Third gear in a servo's reduction. It turns freely on a 1.3 mm steel shaft that itself turns slowly with the output. Heights from the underside of its wheel, mm:

- A fixed boss supports it at -0.03.
- It is driven by 11 teeth, module 0.2, 20 degrees, shift +0.2, 2.72 over the tips, at 5.65 centres, up to 1.17. Step 45:11. The driver's own wheel lies below -0.3.
- It drives 35 teeth, module 0.25, 25 degrees, 8.94 over the tips, on that same neighbouring axis, from 1.2 to 3.3. Step 35:11; this wheel is cut to suit.
- The output gear stands above, from 3.6. When someone pushes a horn on, that push comes down through this gear.
- Walls at 4.88 from the axis; backlash 0.03.

It passes on 19 N mm at stall and runs at 955 rpm in grease. 1,000,000 a year.

Besides turning, this gear is a strut: it has to hand the push on the output down to the boss. So the pinion runs up to 3.57 mm, 0.03 under the output gear, and its full end face takes the push.

The wheel has 45 teeth, 9.36 mm over the tips, and clears the walls by 0.2 mm. Its 0.9 mm face leaves 0.3 mm to the wheel that it drives, which overlaps it.

The pinion has 11 teeth and carries 19 / 1.25 = 15 N, over a face of 2.1 mm. Its root radius is 5.65 - 4.47 - 0.06 = 1.12 mm. Round a bore of 1.33 mm that leaves a rim of 0.45 mm.

It is one PA6 moulding, since no hob could run out against the wheel. The bore's 0.03 mm of play asks for a ground core pin. Three gates lie in wells under the wheel, where their pips touch nothing.

CAD program (build123d, mm):

```python
"""Gear 2."""

import math
from collections import namedtuple
from build123d import *

BORE_LEAD_IN = 0.12
PIN_X, OUTPUT_X, MOTOR_X = 0, 5.65, -5.55
Mesh = namedtuple("Mesh", "module pressure_angle face teeth tips shift")
MESHES = (  # from the motor to the output
    Mesh(0.2, 20, 0.6, (9, 47), (2.36, 9.48), 0.55),
    Mesh(0.2, 20, 0.9, (11, 45), (2.72, 9.36), 0.2),
    Mesh(0.25, 25, 2.1, (11, 35), (3.3, 8.94), 0),
    Mesh(0.4, 25, 4.1, (7, 21), (3.78, 9.06), 0.3),
)
PINION, WHEEL = 0, 1
FACES = [mesh.face for mesh in MESHES]
TIP_CLEARANCE, BACKLASH = 0.06, 0.03
RUN_PLAY = 0.03  # of bores and journals, whose ground core pins and cavities hold 0.01
STACK_GAP = 0.03
WHEEL_GAP = 0.3  # more than two wheels can float and tilt toward each other
FIRST_WHEEL_Z = 15.15
WHEEL_Z = [FIRST_WHEEL_Z + sum(FACES[:k]) + k * WHEEL_GAP for k in range(4)]
OUTPUT_TOP = WHEEL_Z[3] + FACES[3]
PINION_TOPS = (WHEEL_Z[2] - STACK_GAP, WHEEL_Z[3] - STACK_GAP, OUTPUT_TOP)  # of gears 1 to 3
AXES_X = (MOTOR_X, PIN_X, OUTPUT_X, PIN_X, OUTPUT_X)  # motor pinion, gears 1 to 3, output
THRUST_HUB_D = 2
GATE_WELL_D, GATE_WELL_DEPTH, GATE_D, GATE_PIP = 1.4, 0.25, 0.4, 0.15  # wells under the wheels hide the pips of the torn gates
WHEEL_GATES_R = 2.6
WHEEL_GATES = 3
POT_SHAFT_D = 1.3
UP = (Align.CENTER, Align.CENTER, Align.MIN)
DOWN = (Align.CENTER, Align.CENTER, Align.MAX)


def polar(radius, degrees):
    return radius * math.cos(math.radians(degrees)), radius * math.sin(math.radians(degrees))


def tip_radius(stage, member):
    return MESHES[stage].tips[member] / 2


def involute(angle):
    return math.tan(angle) - angle


def gear_outline(stage, member, z=0):
    """Involute teeth with full-round roots, of a mesh's pinion or wheel at height z, with the middle of one tooth on +x."""
    mesh = MESHES[stage]
    teeth, angle = mesh.teeth[member], math.radians(mesh.pressure_angle)
    centres = abs(AXES_X[stage + 1] - AXES_X[stage])
    base_r = mesh.module * teeth / 2 * math.cos(angle)
    tip_r, root_r = tip_radius(stage, member), centres - tip_radius(stage, 1 - member) - TIP_CLEARANCE
    working = math.acos(mesh.module * sum(mesh.teeth) / 2 * math.cos(angle) / centres)
    shifts = (sum(mesh.teeth) * (involute(working) - involute(angle)) - BACKLASH / mesh.module) / (2 * math.tan(angle))
    shift = mesh.shift if member == PINION else shifts - mesh.shift

    def obliquity(radius):
        return math.acos(min(base_r / radius, 1))

    def half_tooth(radius):
        return (math.pi / 2 + 2 * shift * math.tan(angle)) / teeth + involute(angle) - involute(obliquity(radius))

    def flank(radius, side, tooth):
        return polar(radius, tooth * 360 / teeth + side * math.degrees(half_tooth(radius)))

    foot_r = root_r
    for _ in range(10):  # where an arc through the root's floor is tangent to both flanks
        half_gap = math.pi / teeth - half_tooth(foot_r)
        foot_r = root_r / (math.cos(half_gap) - math.sin(half_gap) * math.tan(math.pi / 4 - (half_gap + obliquity(foot_r)) / 2))
    start_r = max(base_r, foot_r)
    radii = [start_r + (tip_r - start_r) * share for share in (0, 0.15, 0.4, 0.7, 1)]
    with BuildSketch(Plane.XY.offset(z)) as plan:
        with BuildLine():
            for k in range(teeth):
                for side in (1, -1):
                    Spline([flank(radius, side, k) for radius in radii])
                ThreePointArc(flank(tip_r, -1, k), polar(tip_r, k * 360 / teeth), flank(tip_r, 1, k))
                ThreePointArc(flank(start_r, 1, k), polar(root_r, (k + 0.5) * 360 / teeth), flank(start_r, -1, k + 1))
        make_face()
    return plan.sketch


def gate_well():
    with BuildPart() as well:
        Cone(GATE_WELL_D / 2, GATE_WELL_D / 2 - GATE_WELL_DEPTH / 2, GATE_WELL_DEPTH, align=UP)
        with Locations((0, 0, GATE_WELL_DEPTH)):
            Cone(GATE_D / 2, GATE_D / 2 + GATE_PIP / 3, GATE_PIP, align=DOWN, mode=Mode.SUBTRACT)
    return well.part


stage = 1
shaft_d = POT_SHAFT_D
hub = 0.0

height = PINION_TOPS[stage] - WHEEL_Z[stage]
with BuildPart() as gear:
    extrude(gear_outline(stage, WHEEL), amount=FACES[stage], dir=(0, 0, 1))
    extrude(gear_outline(stage + 1, PINION, FACES[stage]), amount=height - hub - FACES[stage], dir=(0, 0, 1))
    if hub:
        Cylinder(THRUST_HUB_D / 2, height, align=UP)
    Cylinder((shaft_d + RUN_PLAY) / 2, height, align=UP, mode=Mode.SUBTRACT)
    Cone(shaft_d / 2 + BORE_LEAD_IN, shaft_d / 2, BORE_LEAD_IN, align=UP, mode=Mode.SUBTRACT)
    with PolarLocations(WHEEL_GATES_R, WHEEL_GATES):
        add(gate_well(), mode=Mode.SUBTRACT)

result = gear.part
```
